This rail ties the two front legs of a welded bench together and carries the front edge of an aluminium table top. Measure along it from mid-length, and down from the table's underside.

The legs are 35 mm square tubes with 1,300 mm between their facing sides, and the rail is welded between them. M6 screws come down through the table at -550, 0 and +550 mm, on the legs' centre line. Two brackets for a button box lie against the front, flush with the legs' front faces. Each has one M6 screw, at +324 and +473 mm, 21.5 mm down.

Its share of the weight on the table is about 1.1 kN, spread along the length. Once the bench is welded nobody can reach behind the screws. Two a year, for dry indoor use.

I use the same section as the legs, 35 mm square S235 tube with a 3 mm wall, so the front faces come flush and the weld runs round equal edges. It is sawn to 1,300 mm.

With 1.1 kN spread along it, the middle sees 1,100 x 1.3 / 8 = 179 N·m. The screw hole there weakens the section to about 2,850 mm³, which gives 63 MPa, well under the 235 MPa yield.

An M6 thread cut in a 3 mm wall has only three turns, and a loose nut can't be held inside a closed tube. So all five places get a 9 mm hole for an M6 rivet nut: three in the top face and two in the front. The holes are drilled in a jig after welding, so they follow the table's pattern and not the weld's distortion.

The model, in CadQuery:

```python
"""Front rail.

x runs along the rail from mid-length, y to the rear and z up, from the tube's centre line; the table's underside is at z = 17.5.
"""

import cadquery as cq

TOP_L = 1370
TUBE, TUBE_WALL, TUBE_R = 35, 3, 5
RAIL_L = TOP_L - 2 * TUBE
TOP_SCREWS_X = (-550, 0, 550)
BRACKETS_X = (324, 473)
MOUTH = 0.4
RIVET_NUT_D = 9


def square_tube(length):
    bore = (
        cq.Workplane("YZ")
        .rect(TUBE - 2 * TUBE_WALL, TUBE - 2 * TUBE_WALL)
        .extrude(length / 2, both=True)
        .edges("|X")
        .fillet(TUBE_R - TUBE_WALL)
    )
    return (
        cq.Workplane("YZ")
        .rect(TUBE, TUBE)
        .extrude(length / 2, both=True)
        .edges("|X")
        .fillet(TUBE_R)
        .cut(bore)
    )


def make_front_rail():
    return (
        square_tube(RAIL_L)
        # top
        .copyWorkplane(cq.Workplane("XY", origin=(0, 0, TUBE / 2)))
        .pushPoints([(x, 0) for x in TOP_SCREWS_X])
        .cskHole(RIVET_NUT_D, RIVET_NUT_D + 2 * MOUTH, 90, depth=TUBE / 2)
        # brackets
        .copyWorkplane(cq.Workplane("XZ", origin=(0, -TUBE / 2, 0)))
        .pushPoints([(x, -4) for x in BRACKETS_X])
        .cskHole(RIVET_NUT_D, RIVET_NUT_D + 2 * MOUTH, 90, depth=TUBE / 2)
    )


result = make_front_rail()
```
